Two equal holders keep a 1.9 kg battery down in the hull of a small tracked robot, which may take 5 g knocks or end up on its back, so each must hold 47 N upward. Take the top of the floor frame as z = 0 and the battery's centre line as x = 0: the battery is 110 mm wide and its top lies at z = 59.2, with a foam pad on it, 100 × 20 mm, that is 3 mm thick when free and should be squeezed to 2; the frame is open between x = -55.5 and 55.5, and on each side offers an arm 22 mm wide that reaches out to x = 102. The battery is put in from below, the inside of the hull is dry, and 60 holders are needed a year.

The battery comes from below, so the holder can stay in place as a fixed bridge. I laser cut a 20 mm wide strip of 1.5 mm 5052-H32, which suits the 22 mm arms, and bend it four times with an inside radius of 2 mm.

The uprights stand 111 mm apart inside, in line with the frame's opening, which leaves the battery 0.5 mm a side. The underside of the bridge is at z = 61.2, and this squeezes the foam by the 1 mm asked for. The feet reach out to x = 78, with one 4.5 mm hole each at x = 68 for an M4 screw, clear of the bend.

As a simple beam loaded over the pad's 100 mm, the bridge sees 47 × (112.5 / 4 - 100 / 8) = 734 N mm. Its section of 20 × 1.5² / 6 = 7.5 mm³ then carries 98 MPa, about half of yield.

The part in FreeCAD (millimetres):

```python
"""Battery strap."""

import FreeCAD as App
import Part
from FreeCAD import Vector

BOTH = (-1, 1)
CLEAR = {2: 2.4, 2.5: 2.9, 3: 3.4, 4: 4.5, 5: 5.5, 6: 6.6, 8: 9}

SQUEEZED = 0.8
BELLY_Z = 40
BELLY_T = 2
RAIL_H = 12
RAIL_Z = BELLY_Z + BELLY_T
BATTERY_SIZE, STRAP_T, STRAP_R, STRAP_W, STRAP_FOOT, STRAP_SCREW = (110, 170, 72), 1.5, 2, 20, 22, 68
PAD_FITTED = 2
BAY_SIZE = (BATTERY_SIZE[0] + 1, BATTERY_SIZE[1] + 1)
BATTERY_Z, STRAP_Z = RAIL_Z - SQUEEZED, RAIL_Z + RAIL_H
STRAP_HALF, STRAP_H = (BAY_SIZE[0] + STRAP_T) / 2, BATTERY_Z + BATTERY_SIZE[2] + PAD_FITTED - STRAP_Z


def edges_at(shape, corners):
    """The edges along y that pass through corners (x, z), on both sides of the strap."""
    return [
        e for e in shape.Edges
        if abs(e.BoundBox.YLength - STRAP_W) < 1e-3
        and any(abs(abs(e.CenterOfMass.x) - x) < 1e-3 and abs(e.CenterOfMass.z - z) < 1e-3 for x, z in corners)
    ]


def make_battery_strap():
    end = STRAP_HALF + STRAP_FOOT
    x_in, x_out = STRAP_HALF - STRAP_T / 2, STRAP_HALF + STRAP_T / 2
    outside = [(end, STRAP_T), (x_out, STRAP_T), (x_out, STRAP_H + STRAP_T)]
    inside = [(x_in, STRAP_H), (x_in, 0), (end, 0)]
    outline = outside + [(-x, z) for x, z in outside[::-1]] + [(-x, z) for x, z in inside[::-1]] + inside
    points = [Vector(x, -STRAP_W / 2, z) for x, z in outline]
    strap = Part.Face(Part.makePolygon(points + points[:1])).extrude(Vector(0, STRAP_W, 0))

    # bends
    strap = strap.makeFillet(STRAP_R, edges_at(strap, [(x_out, STRAP_T), (x_in, STRAP_H)]))
    strap = strap.makeFillet(STRAP_R + STRAP_T, edges_at(strap, [(x_in, 0), (x_out, STRAP_H + STRAP_T)]))

    # screw holes
    holes = [Part.makeCylinder(CLEAR[4] / 2, STRAP_T + 2, Vector(i * STRAP_SCREW, 0, -1)) for i in BOTH]
    return strap.cut(holes)


result = make_battery_strap()
Part.show(result)
```
